A drone's motor plugs into its speed controller as it is lowered onto the controller's lid. Design the part that carries the plug on the motor and covers the slot that it passes through.

Datum: the motor's axis and the lid's seat. The motor's base is a disc 76 mm in diameter and 6 mm high. Beside the slot, cooling windows leave only a rim 3 mm wide, with a 1 mm chamfer on its top edge. The slot, 10 x 24 mm, is centred 44 mm from the axis, with its long side across the radius. The plug is 9 x 23 mm with 3 mm corners, and its top lies 5 mm above the seat. Three 5 mm leads rise from it, 7 mm apart. Coil ends hang 8 mm above the seat, and the lid's recess ends at 59 mm radius.

The part pushes the plug home and draws it out again. Spray and cooling air pass over it. 480 a year.

Only 8 mm lies between the lid and the coils, and the part must fit a round base, a plug and three leads. Printing in PA12 makes that shape in one piece, and the nylon insulates the leads.

It is 7 mm high, so 1 mm stays free under the coils. A 9.3 x 23.3 mm pocket, 5 mm deep, takes the plug. The 2 mm roof over it pushes the plug home, and three 5.4 mm holes let the leads through.

Toward the axis, a recess of 76.2 mm diameter fits round the base, and a 1 mm tongue reaches over its rim. It gives a face to glue to, and locates the plug. As the plug goes home, its push lifts the tongue off the rim, so the glue between part and base carries it all: both are roughened and degreased, and joined with toughened epoxy over the whole recess as well as under the tongue. The plug is glued into its pocket too, or its leads would have to drag it out of the controller when the motor is lifted. The body is 28 mm wide and covers the slot by 2 mm at each end. Its outer corners stay inside the 59 mm recess.

CAD program (build123d, mm):

```python
"""Phase grommet. Carries the motor's plug on the rim of its base, and covers the slot in the lid.

The origin is on the motor's axis, 46 mm below the lid's seat; z points up, and the slot lies toward -x.
"""

import math
from build123d import *

POINT = 140  # drill point
UP = (0, 0, 1)
LID_SEAT = 46
PHASE_X, PHASE_TOP, PHASE_PLUG, PHASE_PINS, PHASE_D = -44, 51, (9, 23), (-7, 0, 7), 5  # the motor plugs into its controller as it is set on the lid
BASE_D = 76
BASE_TOP = 52


def outline(points, plane=Plane.XY):
    """A flat face through corners (x, y) or (x, y, radius)."""
    flat, ends = [Vector(p[0], p[1]) for p in points], []
    for k, p in enumerate(points):
        here = flat[k]
        if len(p) < 3 or not p[2]:
            ends.append((here, None, here))
            continue
        a, b = (flat[k - 1] - here).normalized(), (flat[(k + 1) % len(flat)] - here).normalized()
        half = math.acos(a.dot(b)) / 2
        ends.append((here + a * (p[2] / math.tan(half)), here + (a + b).normalized() * (p[2] / math.sin(half) - p[2]), here + b * (p[2] / math.tan(half))))
    edges = []
    for k, (start, middle, end) in enumerate(ends):
        if middle is not None:
            edges.append(Edge.make_three_point_arc(start, middle, end))
        if (ends[(k + 1) % len(ends)][0] - end).length > 1e-6:
            edges.append(Edge.make_line(end, ends[(k + 1) % len(ends)][0]))
    face = Face(Wire(edges))
    return plane * (face if face.normal_at().Z > 0 else -face)


def oblong(x, y, length, width, radius=0):
    return [(x + i * length / 2, y + j * width / 2, radius) for i, j in ((-1, -1), (1, -1), (1, 1), (-1, 1))]


def mirrored(half):
    """Corners with y >= 0, followed by their mirror images."""
    return half + [(p[0], -p[1], *p[2:]) for p in half[::-1] if p[1]]


def slab(points, low, high, plane=Plane.XY, mode=Mode.ADD, draft=0):
    """Extrudes an outline between two heights over a plane."""
    extrude(outline(points, plane.offset(low)), amount=high - low, dir=plane.z_dir, taper=draft, mode=mode)


def rod(d, start, along, length, mode=Mode.ADD):
    add(Solid.make_cylinder(d / 2, length, Plane(start, z_dir=along)), mode=mode)


def drilled(d, spots, along, depth, blind=False):
    tip = depth + blind * d / 2 / math.tan(math.radians(POINT / 2))
    hole = Solid.revolve(outline([(0, 0), (d / 2, 0), (d / 2, depth), (0, tip)], Plane.XZ), 360, Axis.Z) if blind else Solid.make_cylinder(d / 2, depth)
    add([Plane(spot, z_dir=along) * hole for spot in spots], mode=Mode.SUBTRACT)


with BuildPart() as part:
    slab(mirrored([(PHASE_X + 12, 14, 2), (PHASE_X - 7, 14, 2), (PHASE_X - 7, 8), (PHASE_X - 14, 8, 2)]), LID_SEAT, PHASE_TOP + 2)
    rod(BASE_D + 0.2, (0, 0, LID_SEAT), UP, BASE_TOP - LID_SEAT, Mode.SUBTRACT)
    slab(oblong(PHASE_X, 0, PHASE_PLUG[0] + 0.3, PHASE_PLUG[1] + 0.3, 3), LID_SEAT, PHASE_TOP, mode=Mode.SUBTRACT)
    drilled(PHASE_D + 0.4, [(PHASE_X, y, PHASE_TOP) for y in PHASE_PINS], UP, 2)

result = part.part
```
